A walking robot's legs plug into sockets on its body. In each socket a small contact board sits in a pocket, and this part closes the pocket over it. 60 a year, indoors.

Datum: the lowest point of the socket's dished face, radius 100 mm, on which the leg lands.

- Pocket: 13.2 mm high, 18 mm wide, corners 2 mm. Both side walls have a groove 0.55 mm deep, 9.5 mm long and 1.25 mm wide, starting at the board's front.
- Board: 1.6 mm thick, front 2.7 mm below the datum. It is slid up 3.75 mm into place, which leaves a free strip below it.
- A contact block, 5.1 mm high and 10.2 mm wide, stands in the middle and must stay open to the leg.
- Four solder tails, 2 mm apart, stand 1.8 mm out of the board, 2.6 mm from the pocket's top.
- A plug pushed in from above presses the board down with up to 20 N.
- The leg must never land on this part.

The cap has to hold the board back and up, and stay out of the leg's way. I print it in resin with the mating face up, because the face is dished and the catches are fine.

It is 12.9 × 17.7 mm, 0.15 mm clear of the pocket all round. Four small ribs stand 0.04 mm into the pocket's walls and are crushed on entry, so it does not rattle. Two arms, 9.5 mm long and 1.4 mm thick, carry barbs that click into the grooves. They bend 0.4 mm, about 1 % strain, into slits 0.7 mm wide.

A block on the back fills the free strip under the board and takes the plug's push. A recess 2 mm deep clears the solder tails, and the window leaves 0.15 mm round the contacts.

The face repeats the 100 mm dish but lies 0.3 mm lower, so the leg lands on the socket. The cap rests on the board, and boards vary by 10 %: one of 1.76 mm lifts it 0.16 mm. A face only 0.1 mm low would then stand 0.06 mm above the dish; this one stays 0.14 mm below. The barbs are 1 mm high, which gives them 0.25 mm of room in their grooves, and 0.09 mm over that thickest board. At 1.1 mm they would have 0.15 mm and no longer catch there. Lower barbs would let a loose cap rise too far: these stop it with the face still 0.05 mm below the dish. That leaves 0.4 mm of resin over the solder tails' recess.

CAD program (FreeCAD, mm):

```python
"""Body cap. The origin is the datum; +x is up in the socket, +z points to the leg."""

import math
import FreeCAD as App
import Part
from FreeCAD import Vector

SLIP = 0.15  # a side, round the cap in its pocket and round the contacts in the window
FREE = 0.3  # between faces that move past each other
CRUSH, RIB_R = 0.04, 0.4  # a rib's round crest is drawn so far into what it grips, and crushes by the print's error
LEAD_IN = 0.3
SPHERE_R = 100  # mating faces
POCKET, POCKET_CORNER = (18, 13.2), 2  # for board and cap
CAP_ARM_L, CAP_ARM_T, CAP_TIP, CAP_SLIT = 9.5, 1.4, 2, 0.7  # a cap's two spring arms; their tips lie so far from the pocket's end
CAP_BARB = (1.8, 1, 0.4)  # length, height, reach; they still catch when a thick board lifts the cap by 0.16
CAP_SINK = 0.3  # under the mating face, more than the barbs let the cap rise
BOARD_T = 1.6
BODY_BOARD_Z = -2.7
CONTACT_BLOCK = (10.2, 5.1)
HEADER_INSET, BOARD_SLIDE = 2.6, 3.75  # a header's pins from the pocket's end; its shell overhangs the board, which is slid home by so much
PORT_PINS, PORT_PITCH = 4, 2
POST_L = 3.4  # solder tails at their catalogue length


def block(xs, ys, zs):
    """A box between two x, two y and two z."""
    spans = (xs, ys, zs)
    return Part.makeBox(*(abs(b - a) for a, b in spans), Vector(*(min(span) for span in spans)))


def both(half):
    return (-half, half)


def mating_ball(less=0):
    ball = Part.makeSphere(SPHERE_R - less)
    ball.rotate(Vector(0, 0, 0), Vector(1, 0, 0), 90)
    ball.translate(Vector(0, 0, SPHERE_R))
    return ball


board_z = BODY_BOARD_Z
pocket = POCKET[::-1]
contacts = CONTACT_BLOCK[::-1]

inward = math.copysign(1, -board_z)
end, edge = (side / 2 - SLIP for side in pocket)
tip, (long, high, reach) = CAP_TIP - pocket[0] / 2, CAP_BARB
root, inner = tip + CAP_ARM_L, edge - CAP_ARM_T - CAP_SLIT

cap = block(both(end), both(edge), (board_z, board_z + 4 * inward))
cap = cap.makeFillet(POCKET_CORNER, [e for e in cap.Edges if e.BoundBox.ZLength > 3])
cap = cap.makeChamfer(LEAD_IN, [e for e in cap.Edges if abs(e.CenterOfMass.z - board_z) < 0.01])

rib_x, rib_y = pocket[0] / 2 + CRUSH - RIB_R, inner - 1
rib_z = board_z + inward * (2 + LEAD_IN) - 2
ribs = [Part.makeCylinder(RIB_R, 4, Vector(-rib_x, y, rib_z)) for y in both(rib_y)]
ribs += [rib.rotated(Vector(0, 0, 0), Vector(0, 0, 1), 180) for rib in ribs]
cap = cap.fuse(ribs).removeSplitter()

for s in (-1, 1):
    cap = cap.cut(block((root, -end), (s * inner, s * (inner + CAP_SLIT)), both(10)))
    cap = cap.cut(block((tip, -end), (s * inner, s * edge), both(10)))
    barb = [(-0.5, 0), (-0.1, 0), (SLIP + reach, high - 0.4), (SLIP + reach, high), (-0.5, high)]
    points = [Vector(tip, s * (edge + y), board_z + inward * z) for y, z in barb]
    profile = Part.Face(Part.makePolygon(points + points[:1]))
    cap = cap.fuse(profile.extrude(Vector(long, 0, 0))).removeSplitter()

if board_z < 0:
    cap = cap.cut(mating_ball(-CAP_SINK))
else:
    cap = cap.common(mating_ball(CAP_SINK))

# A block keeps the board slid home, and a recess takes the header's tails
cap = cap.fuse(block((FREE - end, BOARD_SLIDE - end - SLIP), both(inner - 1), (board_z, board_z - inward * (BOARD_T - FREE))))
cap = cap.removeSplitter()
cap = cap.cut(block(both(contacts[0] / 2 + SLIP), both(contacts[1] / 2 + SLIP), both(5)))
relief = inward * (POST_L - BOARD_T + 0.2)
cap = cap.cut(block((contacts[0] / 2, pocket[0] / 2 - HEADER_INSET + 0.8), both(PORT_PINS * PORT_PITCH / 2 - FREE), (board_z, board_z + relief)))

result = cap.removeSplitter()
Part.show(result)
```
